This housing carries two 22 mm pistons and guides two jaws in dusty cells; 1,500 are built yearly. From the midpoint between the piston axes, the pistons lie at x ±16 and stroke ±5 along y, each with a 5 mm pin rising to its jaw; caps close the ends at y ±28.5 with 22.7 mm pilots and M4 screws at x 0/±27, z ±11.5; 4 mm rods lie half in the housing at x ±4/±22, z 16.4, loaded to 48 N/mm, beside 17.4 mm runners reaching down to z 13.1, with jaw plates at z 20.3. A 16 x 9 mm pinion turns centrally on a pressed 6 mm pin, the tool plate needs four M5 on 54 x 20 and two 5 mm pins 55 apart, switches need 13 mm side grooves, M2 cover screws enter at x ±26.75 through 3.9 mm cover pegs that reach 0.8 mm into the housing, and each bore's rear feeds the other's front at 8 bar, through passages plugged at their ends with pressed 3.5 mm balls.

Bores, jaw channels, rod grooves, air passages and switch grooves all run from end to end, so one extrusion die can form them. The body is aluminium 6063-T6, sawn to 57 mm, then bored, broached and milled. Hard anodising gives the bores and grooves a wearing surface.

The bore mouths widen to 22.8 mm for the cap pilots. From there 1.8 mm drillings slant to two 3 mm passages that cross the air to the other end. The wall between a mouth and the channel above is 1.4 mm: 0.8 × 11.4 / 1.4 = 6.5 MPa.

Slots of 16.5 x 5.6 mm leave the moving pins 0.75 mm at each end. The 17 mm pinion pocket cuts the inner rod grooves at mid-length, where a tilting jaw loads them least. The grooves are 2 mm deep, so 48 N/mm gives 24 MPa, and up to about half as much again beside the pocket.

CAD program (FreeCAD, mm):

```python
"""Body."""

import math
import FreeCAD as App
import Part
from FreeCAD import Vector

STROKE = 10  # each jaw
BODY_W, BODY_L = 64, 57
BODY_TOP, BODY_BASE = 20, -16
TOP_CHAMFER, BASE_CHAMFER, PROFILE_R = 2.5, 0.8, 0.4
SWITCH_W, SWITCH_DEPTH, SWITCH_LIP, SWITCH_UNDERCUT = 13, 3, 1.8, 0.5
BORE_X = 16
BORE_D = 22  # H7 after hard anodising and polishing
SEAT_D, SEAT_DEPTH = 22.8, 4.4  # mouth of a bore: it pilots the cap, takes its O-ring and lets the lip seal pass the air link
SEAT_LEAD, SEAT_LEAD_ANGLE, LEAD_ANGLE = 1, 20, 30  # lead-ins for the cap's O-ring and for the lip seal
CHANNEL_IN, CHANNEL_OUT, CHANNEL_FLOOR = 4, 22, 12.8
ROD_D, ROD_Z = 4, 16.4  # the body's grooves are H8 after hard anodising
POCKET_D, POCKET_FLOOR = 17, -5.5  # room for the pinion
AXLE_HOLE_D, AXLE_HOLE_DEPTH, KNOCK_OUT_D = 6, 9, 3  # H7, with a hole to drive the pin out
SLOT_W, SLOT_L = 5.6, STROKE + 6.5  # way of the drive pin; its ends are the datum for timing the racks
PASSAGE_D, PASSAGE_X, PASSAGE_Z = 3, 6, -11
PLUG_SEAT_D = 3.45
PLUG_SEAT_DEPTH = 3.8
LINK_D, LINK_Y = 1.8, 24.4  # slanted drillings from the bore ends to the passages
LINKS = [(1, 1, 1, 48, 25), (1, -1, -1, 48, 25), (-1, 1, -1, 17, 15), (-1, -1, 1, 4, 35)]  # end, bore, passage, degrees below level, slant
SCREW_X = 27
SCREW_Z = 11.5
CAP_SCREW_D = 4
CAP_THREAD = 11.5
MOUNT_D, MOUNT_X, MOUNT_Y, MOUNT_THREAD = 5, 27, 10, 6  # four M5 to the robot
STUD_D = 5
STUD_X = 27.5
STUD_IN = 7
PRESS = 0.02  # interference of pressed pins
REAM_STOCK, REAM_ROOM = 0.2, 0.6  # a reamed hole is drilled so much smaller and deeper
EDGE = 0.3
COVER_SCREW_X = 26.75
COVER_SCREW_D = 2
COVER_THREAD = 7
PEG_SEAT_D = 4.2
PEG_SEAT_DEPTH = 1
UP, DOWN = Vector(0, 0, 1), Vector(0, 0, -1)
SIDES = (1, -1)
CAP_SCREWS = [(x, z) for z in (SCREW_Z, -SCREW_Z) for x in (-SCREW_X, 0, SCREW_X)]
BORES = [(side * BORE_X, 0) for side in SIDES]
PASSAGES = [(side * PASSAGE_X, PASSAGE_Z) for side in SIDES]
RODS = [(side * x, ROD_Z) for side in SIDES for x in (CHANNEL_OUT, CHANNEL_IN)]
MOUNTS = [(a * MOUNT_X, b * MOUNT_Y) for a in SIDES for b in SIDES]
STUDS = [(side * STUD_X, 0) for side in SIDES]
COVER_SCREWS = [(side * COVER_SCREW_X, 0) for side in SIDES]
PITCHES = {2: 0.4, 3: 0.5, 4: 0.7, 5: 0.8, 6: 1}


def tan(degrees):
    return math.tan(math.radians(degrees))


LEAD_IN = (SEAT_D - BORE_D) / 2 / tan(LEAD_ANGLE)


def mirrored(half):
    """A whole outline from its right half."""
    return half + [(-x, y) for x, y in reversed(half)]


def tap_drill_depth(d, thread):
    return thread + 1.6 * PITCHES[d]


def lead_in(d):
    """The chamfer at the mouth of a hole, from z = 0 downward."""
    return Part.makeCone(d / 2 + EDGE, d / 2 - EDGE, 2 * EDGE, Vector(), DOWN)


def drilled(d, depth, point=140):
    """A blind hole with its drill point, from z = 0 downward."""
    profile = Part.makePolygon([
        Vector(0, 0, 0), Vector(0, 0, -depth - d / 2 / tan(point / 2)),
        Vector(d / 2, 0, -depth), Vector(d / 2, 0, 0), Vector(0, 0, 0)])
    return Part.Face(profile).revolve(Vector(), UP, 360)


def tapped(d, thread):
    """A blind tapped hole and its core hole, from z = 0 downward."""
    core = drilled(d - PITCHES[d], tap_drill_depth(d, thread))
    return core.fuse(Part.makeCylinder(d / 2, thread, Vector(), DOWN)).removeSplitter()


def reamed(d, depth):
    """A blind reamed hole with its lead-in and pilot hole, from z = 0 downward."""
    hole = drilled(round(d - REAM_STOCK, 1), depth + REAM_ROOM)
    hole = hole.fuse(Part.makeCylinder(d / 2, depth, Vector(), DOWN))
    return hole.fuse(lead_in(d)).removeSplitter()


def placed(hole, mouth, way):
    """A copy of a hole with its mouth at a point, going in along way."""
    return hole.transformed(App.Placement(mouth, App.Rotation(DOWN, way)).toMatrix())


def air_links():
    """Mouth, direction and length of each slanted drilling."""
    links = []
    for end, bore, passage, below, slant in LINKS:
        mouth = Vector(bore * (BORE_X - SEAT_D / 2 * math.cos(math.radians(below))), end * LINK_Y, -SEAT_D / 2 * math.sin(math.radians(below)))
        across = Vector(passage * PASSAGE_X - mouth.x, 0, PASSAGE_Z - mouth.z)
        way = across + Vector(0, -end * across.Length * tan(slant), 0)
        length = way.Length
        way.normalize()
        links.append((mouth, way, length))
    return links


def body_section():
    """The outline of the profile, at the body's -y end."""
    half, lip = BODY_W / 2, SWITCH_W / 2
    outline = mirrored([
        (half - BASE_CHAMFER, BODY_BASE), (half, BODY_BASE + BASE_CHAMFER),
        (half, -lip), (half - SWITCH_LIP, -lip), (half - SWITCH_DEPTH, -lip - SWITCH_UNDERCUT),
        (half - SWITCH_DEPTH, lip + SWITCH_UNDERCUT), (half - SWITCH_LIP, lip), (half, lip),
        (half, BODY_TOP - TOP_CHAMFER), (half - TOP_CHAMFER, BODY_TOP),
        (CHANNEL_OUT, BODY_TOP), (CHANNEL_OUT, CHANNEL_FLOOR), (CHANNEL_IN, CHANNEL_FLOOR), (CHANNEL_IN, BODY_TOP)])
    points = [Vector(x, -BODY_L / 2, z) for x, z in outline]
    return Part.Face(Part.makePolygon(points + points[:1]))


def slot(x):
    """The way of a drive pin, from z = 0 up to the channel floor."""
    r, y = SLOT_W / 2, (SLOT_L - SLOT_W) / 2
    a, b, c, d = Vector(x + r, -y, 0), Vector(x + r, y, 0), Vector(x - r, y, 0), Vector(x - r, -y, 0)
    wire = Part.Wire([
        Part.LineSegment(a, b).toShape(),
        Part.Arc(b, Vector(x, y + r, 0), c).toShape(),
        Part.LineSegment(c, d).toShape(),
        Part.Arc(d, Vector(x, -y - r, 0), a).toShape()])
    return Part.Face(wire).extrude(Vector(0, 0, CHANNEL_FLOOR))


cap_hole, mount_hole = tapped(CAP_SCREW_D, CAP_THREAD), tapped(MOUNT_D, MOUNT_THREAD)
cover_hole = tapped(COVER_SCREW_D, COVER_THREAD)
stud_hole = reamed(STUD_D - PRESS, STUD_IN)
links = [placed(drilled(LINK_D, length + 3, 118), mouth - way * 3, way) for mouth, way, length in air_links()]

body = body_section().extrude(Vector(0, BODY_L, 0))
# All lengthwise edges of the profile are rounded, except those in the top face
body = body.makeFillet(PROFILE_R, [
    e for e in body.Edges
    if e.BoundBox.YLength > BODY_L / 2 and e.CenterOfMass.z < BODY_TOP - 0.01])

cuts = []
for places, d in ((RODS, ROD_D), (BORES, BORE_D), (PASSAGES, PASSAGE_D)):
    for x, z in places:
        cuts.append(Part.makeCylinder(d / 2, BODY_L, Vector(x, -BODY_L / 2, z), Vector(0, 1, 0)))

# Both ends: bore mouths with their two lead-ins, plug seats and cap threads
for end in SIDES:
    y, inward = end * BODY_L / 2, Vector(0, -end, 0)
    for x, z in BORES:
        mouth = Vector(x, y, z)
        cuts.append(Part.makeCylinder(SEAT_D / 2, SEAT_DEPTH, mouth, inward))
        cuts.append(Part.makeCone(SEAT_D / 2 + SEAT_LEAD * tan(SEAT_LEAD_ANGLE), SEAT_D / 2, SEAT_LEAD, mouth, inward))
        cuts.append(Part.makeCone(SEAT_D / 2, BORE_D / 2, LEAD_IN, mouth + inward * SEAT_DEPTH, inward))
    for x, z in PASSAGES:
        mouth = Vector(x, y, z)
        cuts.append(Part.makeCylinder(PLUG_SEAT_D / 2, PLUG_SEAT_DEPTH, mouth, inward))
        cuts.append(placed(lead_in(PLUG_SEAT_D), mouth, inward))
    for x, z in CAP_SCREWS:
        cuts.append(placed(cap_hole, Vector(x, y, z), inward))
cuts += links

# Top: pinion pocket, drive pin slots and cover fixing
floor = Vector(0, 0, POCKET_FLOOR)
cuts.append(Part.makeCylinder(POCKET_D / 2, BODY_TOP - POCKET_FLOOR, floor))
cuts.append(placed(lead_in(POCKET_D), Vector(0, 0, BODY_TOP), DOWN))
cuts.append(Part.makeCylinder(AXLE_HOLE_D / 2, AXLE_HOLE_DEPTH - REAM_ROOM, floor, DOWN))
cuts.append(Part.makeCylinder((AXLE_HOLE_D - REAM_STOCK) / 2, AXLE_HOLE_DEPTH, floor, DOWN))
cuts.append(Part.makeCylinder(KNOCK_OUT_D / 2, POCKET_FLOOR - BODY_BASE + 1, floor, DOWN))
cuts.append(placed(lead_in(AXLE_HOLE_D), floor, DOWN))
for x, y in BORES:
    cuts.append(slot(x))
for x, y in COVER_SCREWS:
    mouth = Vector(x, y, BODY_TOP)
    cuts.append(Part.makeCylinder(PEG_SEAT_D / 2, PEG_SEAT_DEPTH, mouth, DOWN))
    cuts.append(Part.makeCone(PEG_SEAT_D / 2 + EDGE, 0, PEG_SEAT_D / 2 + EDGE, mouth, DOWN))
    cuts.append(placed(cover_hole, mouth, DOWN))

# Base: mounting threads and locating pins
for x, y in MOUNTS:
    cuts.append(placed(mount_hole, Vector(x, y, BODY_BASE), UP))
for x, y in STUDS:
    cuts.append(placed(stud_hole, Vector(x, y, BODY_BASE), UP))

for tool in cuts:
    body = body.cut(tool)

result = body.removeSplitter()
Part.show(result)
```
